One post carries a drone's payload plate below its frame. Datum: the underside of the frame's plate, on the post's middle plane.

The frame's plate is 2.5 mm thick. The payload plate is 3 mm thick, with its top 121 mm below the datum. Each plate is fixed to the post by two M4 x 12 button screws, 22 mm apart across the aircraft, driven from the plates' outer sides. A battery lead crosses 8 mm in front of the middle plane.

The payload is 5 kg, and at full thrust it pulls 1.9 times its weight. A sheet shield further back steadies the plate, but carries none of that. Please keep the post light. We build 400 aircraft a year, with one post each.

The pull is 5 × 9.81 × 1.9 = 93 N, which any sensible section carries. The screws set the size instead. An M4 thread in the end of the post needs metal on both sides, so the post is 8 mm thick, which leaves 2 mm beside each thread and 4 mm to the battery lead. It is 38 mm wide at the ends, to hold the screws 22 mm apart.

In between it narrows to 29 mm, and a pocket 6 mm deep leaves a 2 mm web with a rim. The thinnest section is still about 100 mm², so the straight pull makes 1 MPa. The pocket stops 18 mm from each end, beyond the 14 mm drillings.

The threads are 11 mm deep; the screws enter 9.5 mm at the top and 9 mm at the bottom. I mill it flat from 6061 and drill and tap the ends in a jig.

The model, in build123d:

```python
"""Payload hanger, lying flat: Y counts up from its lower end, 121 below the datum, and +Z points to the back."""

from build123d import *

FRAME_Z = 359
COWL_Z = 238
HANGER_THICK = 8
HANGER_WIDTH = 38
HANGER_WAIST = 29
HANGER_SCREW = 11

height = FRAME_Z - COWL_Z
edge = [(HANGER_WIDTH / 2, 0), (HANGER_WIDTH / 2, 36), (HANGER_WAIST / 2, 46), (HANGER_WAIST / 2, 68), (HANGER_WIDTH / 2, 78), (HANGER_WIDTH / 2, height)]
with BuildPart() as hanger:
    with BuildSketch() as plan:
        Polygon(*edge, *[(-x, y) for x, y in edge[::-1]], align=None)
        fillet(plan.vertices().filter_by(lambda v: 1 < v.Y < height - 1), 12)
    extrude(amount=HANGER_THICK / 2, both=True)
    with BuildSketch(Plane.XY.offset(HANGER_THICK / 2)):  # lightened from behind
        with Locations((0, height / 2)):
            RectangleRounded(HANGER_WAIST - 7, height - 36, 5)
    extrude(amount=2 - HANGER_THICK, mode=Mode.SUBTRACT)
    with Locations([(s * HANGER_SCREW, y, 0) for s in (-1, 1) for y in (0, height)]):
        Cylinder(2, 2 * 11, rotation=(90, 0, 0), mode=Mode.SUBTRACT)
        Cylinder(1.65, 2 * 14, rotation=(90, 0, 0), mode=Mode.SUBTRACT)

result = hanger.part
```
